This cover closes an opening about 680 mm long and 205 mm high in a mower's right side plate, lets the engine's cooling air through, and lets out a 28 mm tailpipe at up to 300 °C that rises and falls with the cutting deck and ends 13 mm outside the plate. With the front M4 screw as datum, (back, up) in mm, the other screws are at (84, 81), (356, 145), (530, 134), (690, 4) and (246, -53); the pipe's axis moves on an arc of 130 mm radius from (93, -22) to (130, 68), and drive parts fill a radius of 81 mm about (496, -42). It carries no load but must keep hands and branches out in all weathers, and comes off for service; 500 are made a year.

With no load to carry, the panel can be thin: 1.5 mm DC01, laser cut flat and powder coated. All its features but the guard over the slot are cuts, so the laser makes them in one pass.

The slot follows the pipe's own arc and is 40 mm wide, which leaves 6 mm round the 28 mm pipe at every deck height. The rest of the slot is open, and with the deck at either end of its travel that opening is 105 mm long: by itself it would let a flat hand through. So a guard of 1.5 mm stainless steel is welded over the slot on the outside. Its face has 75 holes of 8 mm, 10 mm apart, which keep hands and branches out and leave 3770 / 9380 = 40 % of it open for the exhaust. It stands 30 mm off the panel and reaches 10 mm past the slot all round; that clears the pipe's end by 18 mm and its sides by 16 mm, farther than a fingertip gets through an 8 mm hole. A drain 8 mm square is cut in the foot of its wall. The exhaust can heat the guard to 300 °C, so it is masked when the panel is coated, and stays bare. It can still burn a hand that touches it: the side plate's designer is asked for a hot-surface sign, 40 mm high, on the plate just ahead of the panel. A plain window for the whole travel would be a larger hole.

For air, 14 mm holes stand in staggered rows: 30 mm apart in a row, with rows 15 mm apart. That opens 154 / 450 = 34 % of the field and leaves 7 mm of metal between holes. The pattern stops short of the guard, so at least 7 mm stays there too.

The outline overlaps the opening by 15 mm. A notch of 96 mm radius goes round the drive parts with 15 mm to spare. Six 4.5 mm holes take the screws.

The part in build123d (millimetres):

```python
"""Exhaust panel, upright in the YZ plane: y points back, z up, and x = 0 is its outer face, from which the guard stands out toward -x. The front screw is at y = -306, z = 416."""

from functools import cache
from math import asin, cos, degrees, dist, radians, sin, sqrt
from build123d import *

X = (1, 0, 0)
OUT = (-1, 0, 0)  # away from the machine
CLEAR = {3: 3.4, 4: 4.5, 5: 5.5, 6: 6.6, 8: 9, 10: 11, 12: 13}  # clearance holes


def polar(centre, radius, angle):
    return centre[0] + radius * cos(radians(angle)), centre[1] + radius * sin(radians(angle))


SKIN = 1.5
PANEL_FOOT = 355
PANEL_HUMP = 96
PANEL_PITCH = 30
PANEL_HOLE = 14
PANEL_SCREWS = [(-306, 416), (-222, 497), (50, 561), (224, 550), (384, 420), (-60, 363)]
SPROCKET = (190, 374)
CUT_HEIGHT = 90
CUT_RANGE = (30, 120)
DECK_TOP = 172
TAILPIPE_AT = (-143, -180)
TAILPIPE_Z = 454
EXHAUST_SLOT = 40
GUARD_W = EXHAUST_SLOT + 20  # inside the guard's wall
GUARD_DEEP = 30  # from the panel to the guard's face
GUARD_HOLE = 8
GUARD_PITCH = 10
PIVOTS = [(-307, 226), (345, 226)]
ARM = 130
HANGER_UP = 24


def arm_angle(cut):
    """The lift arms' angle over level at a cutting height."""
    return degrees(asin((DECK_TOP + HANGER_UP + cut - CUT_HEIGHT - PIVOTS[0][1]) / ARM))


ARM_NOW = arm_angle(CUT_HEIGHT)
BOX_FRONT = 400


@cache
def panel_outline():
    reach = sqrt(PANEL_HUMP**2 - (SPROCKET[1] - PANEL_FOOT) ** 2)
    rear = BOX_FRONT - 4
    with BuildSketch() as sketch:
        with BuildLine():
            ThreePointArc((-317, 468), (55, 570), (325, 537))
            Polyline((325, 537), (rear, 468), (rear, PANEL_FOOT), (SPROCKET[0] + reach, PANEL_FOOT))
            ThreePointArc((SPROCKET[0] + reach, PANEL_FOOT), polar(SPROCKET, PANEL_HUMP, 90), (SPROCKET[0] - reach, PANEL_FOOT))
            Polyline((SPROCKET[0] - reach, PANEL_FOOT), (-180, PANEL_FOOT), (-180, 334), (-222, 334))
            RadiusArc((-222, 334), (-317, 429), 95)
            Line((-317, 429), (-317, 468))
        make_face()
    return sketch.sketch


def side_panel(slot=()):
    """The perforated panel; its holes keep clear of the points of a slot."""
    face = panel_outline().face()
    grid = [(PANEL_PITCH * (i + j % 2 / 2) - 15, PANEL_FOOT + 17 + PANEL_PITCH * j / 2) for j in range(13) for i in range(-10, 14)]
    rim = [(p.X, p.Y) for p in face.outer_wire().positions([k / 400 for k in range(400)])] + PANEL_SCREWS
    field = [p for p in grid if min(dist(p, q) for q in rim) > (16 if p[1] < PANEL_FOOT + 20 else 21) and face.is_inside(p)]
    field = [p for p in field if all(dist(p, q) > GUARD_W / 2 + SKIN + PANEL_HOLE for q in slot)]  # the guard's foot needs whole metal
    with BuildPart() as part:
        rims = [Wire.make_circle(d / 2, Plane((*p, 0))) for points, d in ((field, PANEL_HOLE), (PANEL_SCREWS, CLEAR[4])) for p in points]
        extrude(Plane.YZ * Face(face.outer_wire(), rims), amount=SKIN, dir=X)
    return part.part


@cache
def make_exhaust_panel():
    """The right side's panel, with a slot along which the tailpipe rises with the deck, and a stainless steel guard over it."""
    centre, (low, high) = polar((TAILPIPE_AT[1], TAILPIPE_Z), -ARM, ARM_NOW), CUT_RANGE
    way = [polar(centre, ARM, arm_angle(cut)) for cut in range(low, high + 1, 5)]
    arc = Edge.make_three_point_arc(way[0], way[len(way) // 2], way[-1])
    foot_y, foot_z = way[0]
    grid = [(foot_y + GUARD_PITCH * (i + j % 2 / 2), foot_z + GUARD_PITCH * j * sqrt(3) / 2) for j in range(-3, 15) for i in range(-4, 8)]
    grid = [p for p in grid if min(dist(p, q) for q in way) < GUARD_W / 2 - 6]
    with BuildPart() as part:
        add(side_panel(way))
        with BuildSketch(Plane.YZ):
            SlotArc(arc, EXHAUST_SLOT)
        extrude(amount=SKIN, dir=X, mode=Mode.SUBTRACT)
        with BuildSketch(Plane.YZ):  # the guard's wall
            SlotArc(arc, GUARD_W + 2 * SKIN)
            SlotArc(arc, GUARD_W, mode=Mode.SUBTRACT)
        extrude(amount=GUARD_DEEP, dir=OUT)
        with Locations((-GUARD_HOLE / 2, foot_y, foot_z - GUARD_W / 2)):  # drain
            Box(GUARD_HOLE, GUARD_HOLE, GUARD_HOLE, mode=Mode.SUBTRACT)
        with BuildSketch(Plane.YZ.offset(-GUARD_DEEP)):  # the guard's face
            SlotArc(arc, GUARD_W + 2 * SKIN)
            with Locations(*grid):
                Circle(GUARD_HOLE / 2, mode=Mode.SUBTRACT)
        extrude(amount=SKIN, dir=OUT)
    return part.part


result = make_exhaust_panel()
```
